Robot operators change a gripper from the side, without reaching the screws of the tool flange. This part stays on the flange, and the gripper's hub slides over it. The flange has a 31.5 mm recess 6.2 mm deep, four M6 threads on a 50 mm circle at 45°, 135°, 225° and 315°, and a 6 mm dowel hole on that circle at 90°. The hub has a 66 mm bore with a stop shoulder 21 mm from the flange face; beyond the shoulder it is 61 mm wide and 7 mm deep. Four M6 screws come in radially through the hub, 11 mm from the flange face, at 15°, 165°, 200° and 340°. The gripper and its load bend the joint with 60 N m. Twenty a year are needed.

The part is a plug between two round fits, so it is turned from 6061 bar, then drilled and reamed.

Its body is 65.96 mm across and 21 mm high. It fills the hub's bore with 0.04 mm of play and meets the stop shoulder with its end face. The M6 heads stand on that face inside the 61 mm pocket, where 6 mm heads have 7 mm of depth.

Below, a 6 mm long spigot enters the flange's recess. I make it 31.42 mm, so 0.08 mm of play remains and the dowel finds its hole too.

The four radial threads are 13 mm deep. At the given angles they pass between the axial screw holes with more than 4 mm of metal. Since the angles are uneven, the gripper fits one way only. A 20 mm bore through the middle saves weight.

The model, in CadQuery:

```python
"""Hand adapter."""

import cadquery as cq

DRILL_POINT = 0.3               # height of a 118 degree point, in diameters

FLANGE_CIRCLE = 50
FLANGE_RECESS = 31.5
ADAPTER_D = 66
ADAPTER_H = 21
BORE_D = 20
SPIGOT_H = 6
SCREW_CLEARANCE = 6.6
HUB_SCREW_ANGLES = (15, 165, 200, 340)
HUB_SCREW_Z = 11


def drilled(d, depth, drill_d, drill_depth):
    """A drilled hole, opened to d down to the given depth, that enters at the origin and runs along z."""
    return (
        cq.Workplane("XZ")
        .polyline([
            (0, -0.01),
            (d / 2, -0.01),
            (d / 2, depth),
            (drill_d / 2, depth),
            (drill_d / 2, drill_depth),
            (0, drill_depth + DRILL_POINT * drill_d),
        ])
        .close()
        .revolve(360, (0, 0, 0), (0, 1, 0))
    )


def make_hand_adapter():
    r, spigot_r = ADAPTER_D / 2 - 0.02, FLANGE_RECESS / 2 - 0.04      # e8 in the recess of the ISO 9409-1 flange, so that the dowel finds its hole too
    spigot = cq.Workplane("XY").circle(spigot_r).extrude(-SPIGOT_H).faces("<Z").edges().chamfer(0.8)
    adapter = (
        cq.Workplane("XY")
        .circle(r)
        .extrude(ADAPTER_H)
        .edges("%CIRCLE")
        .chamfer(0.5)
        .union(spigot)
        .faces(">Z")
        .workplane(origin=(0, 0, ADAPTER_H))
        .hole(BORE_D)
        .faces(">Z")
        .workplane(origin=(0, 0, ADAPTER_H))
        .polarArray(FLANGE_CIRCLE / 2, 45, 360, 4)
        .hole(SCREW_CLEARANCE)
    )

    # reamed dowel hole in the flange face
    adapter = adapter.cut(drilled(6, 9.2, 5.8, 9.5).translate((0, FLANGE_CIRCLE / 2, 0)))

    # tapped M6 holes for the hub screws
    hub_screw = (
        drilled(6, 13, 5, 16)
        .rotate((0, 0, 0), (0, 1, 0), -90)
        .translate((ADAPTER_D / 2, 0, HUB_SCREW_Z))
    )
    for angle in HUB_SCREW_ANGLES:
        adapter = adapter.cut(hub_screw.rotate((0, 0, 0), (0, 0, 1), angle))
    return adapter


result = make_hand_adapter()
```
